Liquid refrigerant leaves a condenser at its lowest tube and must enter a filter drier from above, since the drier's outlet has to point down. Design the pipe between them.

Coordinates: x from the cabinet's mid-plane, y back from the front, z up from the bench.
1. Condenser tube: mouth at (-106, 353, 60.75), facing left, bore 6.6, entered by 7.
2. Drier: 19 thick, upright, its top at (-110.1, 290, 190), with a socket 6.45 in bore, entered by 7.
3. Cabinet side: inner face at x = -138.8.
4. A hot pipe, 6.35 thick, runs along x = -126 at z = 225 and must not be touched.
5. A light coil of capillary tube needs something level to be tied to near y = 269, z = 61.
6. R134a at up to 25 bar; brazed ends; some vibration.
7. 1,500 a year.

The pipe has to gain about 130 in height and then turn over to enter the drier from above. Copper tube of 6.35 × 0.75 fits both sockets and sees only 8 MPa at 25 bar (2.5 × 4.85 / 1.5). It is bent in one piece on a CNC bender.

It leaves the condenser to the left, turns forward at x = -126 and runs level at z = 60.75 to y = 235. This straight gives the capillary's coil its seat at y = 269. At y = 235 the pipe rises to z = 210, in front of the drier, crosses back and inwards to x = -110.1, y = 290, and turns down into the socket.

These are four bends of 90°, all with a radius of 12.7, so one bending die does them. The top run keeps 8.6 from the hot pipe above. Both ends have 14.3 of straight tube, twice what the joints take.

The part in FreeCAD (millimetres):

```python
"""Liquid line."""

import FreeCAD as App
import Part
from FreeCAD import Vector
from math import cos, radians, tan

Z = Vector(0, 0, 1)
LEFT, RIGHT = -1, 1
T = 1.21
LINE = 6.35
WALL = 0.75
FINS = 83
FIN = 0.15
FIN_PITCH = 2.54
FIN_X = -97
FIN_Y = 342
FIN_Z = 156
PLATE_COLLAR = 1.8
TUBE_PITCH, PASSES, SPIGOT = 25.4, 16, 7
PACK = {LEFT: FIN_X, RIGHT: FIN_X + (FINS - 1) * FIN_PITCH + FIN}
PLATE_X = {LEFT: PACK[LEFT] - T, RIGHT: PACK[RIGHT] + PLATE_COLLAR + T}  # the end plates' outer faces
TUBES = [(FIN_Y - (-1) ** k * TUBE_PITCH * cos(radians(30)) / 2, FIN_Z + ((PASSES - 1) / 2 - k) * TUBE_PITCH / 2) for k in range(PASSES)]
MOUTH_X, LINE_X, LINE_R = FIN_X - 9, -126, TUBE_PITCH / 2
DRIER_D = 19
DRIER_CLIP = 1.2
LIQUID_RISE = (235, 210)
DRIER_TOP = Vector(PLATE_X[LEFT] - T - DRIER_CLIP - DRIER_D / 2, 290, 190)  # its outlet points down
LIQUID_RUN = [(MOUTH_X + SPIGOT, *TUBES[-1]), (LINE_X, *TUBES[-1]), (LINE_X, LIQUID_RISE[0], TUBES[-1][1]), (LINE_X, *LIQUID_RISE),
              (DRIER_TOP.x, DRIER_TOP.y, LIQUID_RISE[1]), DRIER_TOP - Z * SPIGOT]
d = LINE
wall = WALL
radius = LINE_R

run = [Vector(p) for p in LIQUID_RUN]
edges = []
end = run[0]
for before, corner, after in zip(run, run[1:], run[2:]):
    into, out = (corner - before).normalize(), (after - corner).normalize()
    half = into.getAngle(out) / 2
    setback = radius * tan(half)
    start = corner - into * setback
    middle = corner + (out - into).normalize() * (radius / cos(half) - radius)
    edges.append(Part.LineSegment(end, start).toShape())
    end = corner + out * setback
    edges.append(Part.Arc(start, middle, end).toShape())
edges.append(Part.LineSegment(end, run[-1]).toShape())
path = Part.Wire(edges)


def sweep(r):
    profile = Part.Wire([Part.makeCircle(r, run[0], run[1] - run[0])])
    return path.makePipeShell([profile], True, False)


result = sweep(d / 2).cut(sweep(d / 2 - wall))
Part.show(result)
```
